This part holds the rear covers of a reception robot to its backbone, an upright aluminium column 80 mm wide.

- Datum: the column's rear face, on its middle line, at the height of its lower M4 threads. These lie 15 mm each side of the middle, with a second pair 265 mm higher.
- The covers' bosses, 7.5 mm across, end 45 mm behind that face and 47 mm each side of the middle, at heights -8, 47, 115 and 270. Their 3.5 mm thread-forming screws are driven from the front, past the column.
- Two M3 pillars for a small board screw into the column at height 84, 15 mm each side.
- Cable looms climb both sides and need flat places for 19 mm square tie mounts up to height 250.
- Someone may lean on a cover with 100 N.
- 3,000 a year, dry.

Eight bosses stand 45 mm off the column, so one hat-shaped channel replaces eight spacers. It is laser cut from 2 mm aluminium and bent four times, with no tooling of its own.

The 68 mm crown lies on the column and takes its four M4 screws; the M3 pillars pass through it too. The feet reach out to 56 mm each side, under the bosses, and leave the screws open to a driver from the front. The channel runs from -20 to 285 mm, which keeps nearly 10 mm of metal beyond the end holes.

The side walls are flat for about 37 mm between their bends, so the tie mounts stick to them.

If the whole 100 N meets one screw, 13 mm out from the wall, 30 mm of foot sees 1,300 / 20 = 65 MPa. The alloy stands more than twice that.

The model, in FreeCAD:

```python
"""Rear bracket. The brief's datum lies at (0, 25, 305); z points up and y to the rear."""

import FreeCAD as App
import Part
from FreeCAD import Vector

M3, M4 = 3, 4  # thread sizes
CLEAR = {M3: 3.4, M4: 4.5}
PINHOLE_Z = 389
SHEET_T = 2
SPINE_D = 40
SPINE_Y = 5
SPINE_REAR = SPINE_Y + SPINE_D / 2
RIB_X = 15
RESET_BOARD = (40, 22, 2 * RIB_X, 0)
REAR_FIXINGS = (305, 570)
BRACKET_Y, BRACKET_X, BRACKET_W, BRACKET_SPAN = 70, 47, 68, (285, 590)
FLARE_BOSSES, COVER_BOSSES = (297, 352), (420, 575)


def mirrored(points):
    """Each point and its twin on the other side."""
    return [(side * x, *rest) for x, *rest in points for side in (1, -1)]


def bends(solid, corners):
    """The upright edges at the corners, on both sides."""
    return [
        e for e in solid.Edges
        if any(abs(abs(e.CenterOfMass.x) - x) < 0.01 and abs(e.CenterOfMass.y - y) < 0.01 for x, y in corners)
    ]


def hat(width, height, foot, t, length):
    """A hat section that stands on its feet, by its outside sizes, bent with an inside radius of t."""
    outer, inner = width / 2, width / 2 - t
    half = [(inner, height - t), (inner, 0), (outer + foot, 0), (outer + foot, t), (outer, t), (outer, height)]
    points = [Vector(x, y, 0) for x, y in half] + [Vector(-x, y, 0) for x, y in half[::-1]]
    section = Part.Face(Part.makePolygon(points + points[:1]))
    solid = section.extrude(Vector(0, 0, length))
    solid = solid.makeFillet(t, bends(solid, [(outer, t), (inner, height - t)]))
    return solid.makeFillet(2 * t, bends(solid, [(outer, height), (inner, 0)]))


def holes(*groups):
    """Round holes from front to rear: each group is a diameter and its places."""
    return [
        Part.makeCylinder(d / 2, BRACKET_Y + 1, Vector(x, 0, z), Vector(0, 1, 0))
        for d, places in groups
        for x, z in places
    ]


def grid(across, along, x=0, y=0):
    """The corners of a rectangle about a point, each once."""
    return list(dict.fromkeys((x + a * across / 2, y + b * along / 2) for b in (-1, 1) for a in (1, -1)))


def reset_screws():
    return grid(*RESET_BOARD[2:], 0, PINHOLE_Z)


def cover_screws(heights):
    return mirrored([(BRACKET_X, z) for z in heights])


low, high = BRACKET_SPAN
bracket = hat(BRACKET_W, BRACKET_Y - SPINE_REAR, 22, SHEET_T, high - low)
bracket.Placement = App.Placement(Vector(0, BRACKET_Y, low), App.Rotation(Vector(0, 0, 1), 180))
bracket = bracket.cut(holes(
    (CLEAR[M4], mirrored([(RIB_X, z) for z in REAR_FIXINGS]) + cover_screws(FLARE_BOSSES + COVER_BOSSES)),
    (CLEAR[M3], reset_screws()),
))

result = bracket
Part.show(result)
```
